A tape reel needs its core and lower guide: 12.65 mm tape winds on at up to 1 N, to 92.2 mm across, and needs a straight 44 mm drum. Heights are from the case's underside. A collar of 42 mm bore carries the reel at 2.2 mm; the case leaves 49.3 mm radius. From below, a chuck with 60 V teeth, 15 to 18.75 mm radius, meshes 1.4 mm deep. A 29 x 0.76 mm magnetic plate sits inside them, with a 6 mm bore in its middle and three 2.1 mm holes at 9 mm radius, countersunk to 3 mm on the chuck's side. Three release legs, 2.8 x 2.6 mm, pass through at 15.4 to 18.2 mm radius, 120 degrees apart. Above, a brake with 120 face teeth at 16 to 18 mm radius presses with 3 N, its tooth roots at 6.53 mm. A separate top flange, 1.4 mm thick, has a 39.6 mm spigot and four 1.6 mm holes at 20.9 mm radius; it sits 12.9 mm above the lower guide. Yearly need: 2,000,000.

Wound tape squeezes the drum, so stiffness comes first: PBT with 30% glass and a 2.6 mm wall. The lower flange is moulded in one with it, 96.8 mm across, which leaves 2.3 mm beyond the pack. Its face falls away 0.25 mm toward a rounded lip, clear of the tape's edge.

The drum has to be straight, so two side jaws form it; the bore inside it is drafted. Their meeting lines need polishing. The gate is on the axis, to keep the part round.

Of the 60 drive teeth I leave out three, where the release legs pass with 0.2 mm all round. Between the legs, three raised arcs carry 22 brake teeth each, and mesh by about 0.4 mm.

A rim 41 mm across drops into the collar with 0.5 mm of play. Studs moulded on both sides are staked over the plate and the top flange. The lower studs' heads fill the plate's countersinks, so nothing stands proud toward the chuck.

CAD program (CadQuery, mm):

```python
"""Hub."""

from math import cos, pi, radians, sin, tan, atan
import cadquery as cq

HEIGHT = 21.5
SKIN = 1.1
DRAFT = 0.6
PLAY = 0.2
INSIDE_R = 0.5
MID = HEIGHT / 2
OPENING_D = 42
HUB_D = 44
HUB_WALL = 2.6
FLANGE_D = 96.8
FLANGE_T = 1.4
FLANGE_GAP, FLARE, LIP_R = 12.9, 0.25, 0.5  # the gap at the drum; each flange opens by the flare to its rounded lip
TIPS = 0.2
REEL_PLAY = 0.5
LIFT = 0.7
DRIVE_TEETH, DRIVE_R, DRIVE_H, DRIVE_TIP = 60, (15, 18.75), 1.7, 0.15
LOCK_TEETH, LOCK_R, LOCK_H, LOCK_TIP, LOCK_Z, ARC_TEETH = 120, (16, 18), 0.7, 0.18, 5.9, 22
TOOTH_FILL = 0.95  # a tooth's share of the pitch at its root
PLATE_D = 29
PLATE_T = 0.76
PLATE_Z = 1.9
STUD_D = 2
STUD_R = 9
STUD_SINK = 3
STUB_D, STUB_FLAT_D = 2.5, 5  # the sprue's stub, as moulded and pressed flat in the plate's bore
BETWEEN_LEGS, SPIGOT_R, SPIGOT_H = (60, 180, 300), 19.8, 1.5
RIM_STUDS, RIM_STUD_R, RIM_STUD_D, RIM_HEAD = 4, 20.9, 1.5, (2.6, 0.5)
DECK = MID - LIFT - FLANGE_GAP / 2
SEAT_Z, DRUM_TOP, GEAR_Z = DECK - FLANGE_T, DECK + FLANGE_GAP, TIPS + TOOTH_FILL * DRIVE_H - DRIVE_TIP
RIM_R, BORE_R = OPENING_D / 2 - REEL_PLAY, HUB_D / 2 - HUB_WALL
LEG_R = (15.4, 18.2)
LEG_W = 2.6


def rounds(places, d, z0, z1):
    """Round bosses from z0 up or down to z1."""
    return cq.Workplane("XY", origin=(0, 0, z0)).pushPoints(places).circle(d / 2).extrude(z1 - z0)


def studs(places, d, z0, z1, head, staked):
    """Studs through a plate from z0 to z1: with their heads, or as moulded, of the same volume."""
    across, high = head[0], head[1] if z1 > z0 else -head[1]
    if not staked:
        return rounds(places, d, z0, z1 + high * (across / d) ** 2)
    return rounds(places, d, z0, z1).union(rounds(places, across, z1, z1 + high))


def flush_studs(places, d, z0, z1, sink_d, staked):
    """The same, with heads that fill countersinks."""
    way = 1 if z1 > z0 else -1
    deep = (sink_d - d) / 2 * way
    if not staked:
        return rounds(places, d, z0, z1 + deep * (sink_d - d) * (sink_d + 2 * d) / (3 * d**2))
    heads = [
        cq.Solid.makeCone(sink_d / 2, d / 2, abs(deep), cq.Vector(x, y, z1), cq.Vector(0, 0, -way))
        for x, y in places
    ]
    return rounds(places, d, z0, z1).union(cq.Workplane("XY").newObject(heads))


def face_teeth(count, radii, height, tip, z, way, steps):
    """Radial V teeth with rounded crests, which stand up or down from z at the given steps of the pitch."""
    sections = []
    for r in radii:
        half = TOOTH_FILL * r * tan(pi / count)
        peak = TOOTH_FILL * height
        lean = atan(half / peak)
        # The crest's arc meets the flanks at (x, y)
        x = tip * cos(lean)
        y = peak - tip / sin(lean) + tip * sin(lean)
        crest = peak - tip / sin(lean) + tip
        sections.append(
            cq.Workplane("YZ", origin=(r, 0, 0))
            .moveTo(-way * half, 0)
            .lineTo(way * half, 0)
            .lineTo(way * x, way * y)
            .threePointArc((0, way * crest), (-way * x, way * y))
            .close()
            .val()
        )
    tooth = cq.Solid.makeLoft(sections, True)
    return cq.Workplane("XY").newObject(
        [tooth.moved(cq.Location(cq.Vector(0, 0, z), cq.Vector(0, 0, 1), 360 / count * k)) for k in steps]
    )


def on_circle(r, angles):
    return [(r * cos(radians(a)), r * sin(radians(a))) for a in angles]


def stud_places():
    return on_circle(STUD_R, BETWEEN_LEGS)


def rim_places():
    return on_circle(RIM_STUD_R, range(0, 360, 360 // RIM_STUDS))


def leg_hole(grow):
    """The room for the leg on +x, from z = 0 up to the deck."""
    return (
        cq.Workplane("XY")
        .sketch()
        .rect(LEG_R[1] - LEG_R[0] + 2 * grow, LEG_W + 2 * grow)
        .vertices()
        .fillet(INSIDE_R + grow)
        .finalize()
        .extrude(DECK, taper=DRAFT)
        .translate((sum(LEG_R) / 2, 0, 0))
    )


staked = True

step = DRUM_TOP - SPIGOT_H - PLAY
lean = (step - DECK) * tan(radians(2 * DRAFT))  # in the bore only: the tape needs a straight drum
hub = (
    cq.Workplane("XZ")
    .polyline([
        (0, PLATE_Z), (PLATE_D / 2 + PLAY, PLATE_Z), (PLATE_D / 2 + PLAY, GEAR_Z), (RIM_R - SKIN, GEAR_Z), (RIM_R - SKIN, TIPS),
        (RIM_R - PLAY, TIPS), (RIM_R, TIPS + PLAY), (RIM_R, SEAT_Z),
        (FLANGE_D / 2, SEAT_Z), (FLANGE_D / 2, SEAT_Z + FLANGE_T - FLARE), (HUB_D / 2, DECK), (HUB_D / 2, DRUM_TOP),
        (SPIGOT_R + 0.05, DRUM_TOP), (SPIGOT_R + 0.05, step), (BORE_R, step), (BORE_R - lean, DECK), (0, DECK),
    ])
    .close()
    .revolve(360, (0, 0, 0), (0, 1, 0))
)
hub = hub.edges(cq.selectors.RadiusNthSelector(-1)).edges(">Z").fillet(LIP_R)

hub = hub.union(
    face_teeth(DRIVE_TEETH, DRIVE_R, DRIVE_H, DRIVE_TIP, GEAR_Z, -1, [k for k in range(DRIVE_TEETH) if k % (DRIVE_TEETH // 3)])
)
for angle in (0, 120, 240):
    hub = hub.cut(leg_hole(PLAY).rotate((0, 0, 0), (0, 0, 1), angle))

# Three toothed arcs for the brake, between the release's legs
pitch = 360 / LOCK_TEETH
arc_h = LOCK_Z - DECK
arc_lean = arc_h * tan(radians(2 * DRAFT))
arc_half = pitch * (ARC_TEETH + 1) / 2
wedge = (
    cq.Workplane("XY", origin=(0, 0, DECK))
    .polyline([(0, 0), *on_circle(HUB_D, (-arc_half, arc_half))])
    .close()
    .extrude(arc_h, taper=2 * DRAFT)
)
arc = (
    cq.Workplane("XZ")
    .polyline([
        (LOCK_R[0] - 0.1, DECK), (LOCK_R[1] + 0.1, DECK),
        (LOCK_R[1] + 0.1 - arc_lean, LOCK_Z), (LOCK_R[0] - 0.1 + arc_lean, LOCK_Z),
    ])
    .close()
    .revolve(360, (0, 0, 0), (0, 1, 0))
    .intersect(wedge)
)
for middle in BETWEEN_LEGS:
    hub = hub.union(arc.rotate((0, 0, 0), (0, 0, 1), middle))
hub = hub.union(
    face_teeth(LOCK_TEETH, LOCK_R, LOCK_H, LOCK_TIP, LOCK_Z, 1, [m / pitch + k - (ARC_TEETH - 1) / 2 for m in BETWEEN_LEGS for k in range(ARC_TEETH)])
)

# Nothing stands out of the reel plate's face: the studs' heads fill its countersinks, and the stub lies in its bore
hub = hub.union(flush_studs(stud_places(), STUD_D, PLATE_Z, PLATE_Z - PLATE_T, STUD_SINK, staked))
stub = STUB_FLAT_D if staked else STUB_D
hub = hub.union(rounds([(0, 0)], stub, PLATE_Z, PLATE_Z - (PLATE_Z - TIPS) * (STUB_D / stub) ** 2))

hub = hub.union(studs(rim_places(), RIM_STUD_D, DRUM_TOP, DRUM_TOP + FLANGE_T, RIM_HEAD, staked))

result = hub
```
